This roller carries the nose of a 2.8 kg household robot in a swivelling caster.

Datum: the middle of its axle, a fixed steel pin of 2 mm diameter.

- The floor lies 10 mm below the axle.
- The pocket round the roller is 19 mm long along the axle and 21.2 mm wide. A steel pin head above comes within 10.5 mm of the axle's centre line.
- Load up to 10 N; travel at 0.3 m/s, which is about 290 rpm.
- The caster often swings round on the spot, and should do so easily and without marking wooden floors.
- It runs unlubricated among dust and hair.
- Yearly need: 50,000.

The axle's height sets the diameter at 20 mm. Swinging on the spot sets the shape: a straight cylinder would scrub at both ends, so the roller is a barrel that falls away to 17 mm at its ends and touches a hard floor near its middle.

It is 18 mm long, which leaves 1 mm of end play. PA6 runs dry on a steel pin and wears slowly.

The mould parts at the crown, and a core enters from each end. The bore therefore tapers from 2.4 mm at the ends to 2.16 mm in the middle, where it runs on the pin. A solid barrel would cool slowly and sink, so a ring-shaped pocket is cored into each end, down to a 2 mm web. That leaves a hub about 1.6 mm thick at its ends, and a rim that grows from 1.5 mm to about 3 mm near the crown.

The part in build123d (millimetres):

```python
"""Caster roller."""

from build123d import *

CASTER_ROLLER_D = 20
CASTER_ROLLER_L = 18


def shape(*corners):
    """A polygon; a corner (x, y, r) is rounded."""
    with BuildSketch() as sketch:
        with BuildLine():
            Polyline(*[c[:2] for c in corners], close=True)
        make_face()
        for x, y, r in (c for c in corners if len(c) > 2 and c[2]):
            fillet(sketch.vertices().sort_by_distance((x, y, 0))[0], r)
    return sketch.face()


def turned(*points, at=(0, 0)):
    """A profile of (radius, z) revolved about z."""
    return Pos(*at) * Solid.revolve(Plane.XZ.location * shape(*points), 360, Axis.Z)


def cut(*solids):
    add([s for item in solids for s in item.solids()], mode=Mode.SUBTRACT)


r, half = CASTER_ROLLER_D / 2, CASTER_ROLLER_L / 2
with BuildPart() as roller:
    with BuildSketch(Plane.XZ):
        with BuildLine():
            ThreePointArc((r - 1.5, -half), (r, 0), (r - 1.5, half))
            Polyline((r - 1.5, half), (1.2, half), (1.08, 0), (1.2, -half), (r - 1.5, -half))
        make_face()
    revolve(axis=Axis.Z)
    cut(*[turned((2.8, s * half), (r - 3, s * half), (r - 3.3, s), (3, s)) for s in (1, -1)])

result = roller.part
```
